- Keeps tissue crumbs and label scraps out of a drain valve whose seat is 5 mm wide.
- Screws by hand into a G1/4 threaded outlet, flush with a flat tank floor (the datum). The valve's end lies 13 below the floor.
- Above it, baskets hang 20 over the floor. A stirrer turns 20 from the outlet's axis.
- Liquid passes both ways and should meet no tighter restriction here than at the valve.
- As little liquid as possible should stay on the floor.
- Taken out and rinsed every day.
- Formalin, ethanol, xylene and molten wax, up to 70 °C.
- 400 a year.

A mesh would clog with wax and be hard to rinse, so this is a drilled cap in one piece, turned from 316. The head is 22 in diameter and 14 high: enough for two fingers, 6 below the baskets and 9 from the stirrer.

Sixteen radial holes of 2 mm lead into a 9 mm bore. Together they open 50 mm², two and a half times the 20 mm² of the valve seat, so some may block before the flow suffers. The lower eight start 1.5 mm above the floor, and alone they would leave that depth of liquid behind: about 45 ml on a tank floor of 176 by 180. The seating edge seals nothing and may be cut, so four notches through it, midway between lower holes, drain the floor down to a film. A 2 mm end mill cuts them radially into the bore, with its axis 0.5 mm above the underside. They stand 1.5 mm high and pass nothing that the holes would stop.

The thread ends 8 below the floor, 5 short of the valve. A relief under the head lets it sit flat. The bore leaves just over 1 mm of wall at that relief, and the notches cut through about a fifth of its round: fine for finger torque but not for a wrench.

CAD program (build123d, mm):

```python
"""Strainer."""

from build123d import *

STRAINER_D, STRAINER_H, STRAINER_THREAD, STRAINER_BORE, STRAINER_TOP = 22, 14, 8, 9, 9
G4 = (13.16, 1.337)
DOWN = (Align.CENTER, Align.CENTER, Align.MAX)
CUT = Mode.SUBTRACT
PX = (1, 0, 0)
PZ = (0, 0, 1)
NZ = (0, 0, -1)


def at(x, y, z, way=PZ):
    return Plane((x, y, z), z_dir=way).location


def ring(r, z, angles, way=PZ):
    return [Rot(0, 0, a) * at(r, 0, z, way) for a in angles]


def on(bases, *places):
    return [base * place for base in bases for place in places]


def holes(d, places, depth=30, top=0):
    with Locations(*on(places, Pos(0, 0, top))):
        Cylinder(d / 2, depth, align=DOWN, mode=CUT)


def drilled(d, places, depth, top=0):
    """Blind holes that end in the drill's point."""
    holes(d, places, depth, top)
    with Locations(*on(places, Pos(0, 0, top - depth))):
        Cone(0, d / 2, 0.3 * d, align=DOWN, mode=CUT)


def turned(*profile):
    """A round piece from its outline, as diameter and z."""
    with BuildPart() as piece:
        with BuildSketch(Plane.XZ):
            Polygon(*[(d / 2, z) for d, z in profile], align=None)
        revolve(axis=Axis.Z)
    return piece.part


STRAINER = [(0, STRAINER_H), (STRAINER_D - 2, STRAINER_H), (STRAINER_D, STRAINER_H - 1), (STRAINER_D, 0), (11.4, 0), (11.4, -2), (G4[0], -2), (G4[0], 0.8 - STRAINER_THREAD), (11.5, -STRAINER_THREAD), (0, -STRAINER_THREAD)]
STRAINER_HOLES = ring(STRAINER_D / 2, 2.5, range(0, 360, 45), PX) + ring(STRAINER_D / 2, 6.5, range(0, 360, 45), PX)
STRAINER_NOTCHES = ring(STRAINER_D / 2, 0.5, (22.5, 112.5, 202.5, 292.5), PX)  # open at the underside, to drain the floor

with BuildPart() as strainer:
    add(turned(*STRAINER))
    drilled(STRAINER_BORE, [at(0, 0, -STRAINER_THREAD, NZ)], STRAINER_THREAD + STRAINER_TOP)
    holes(2, STRAINER_HOLES + STRAINER_NOTCHES, STRAINER_D / 2 - 3)

result = strainer.part
```
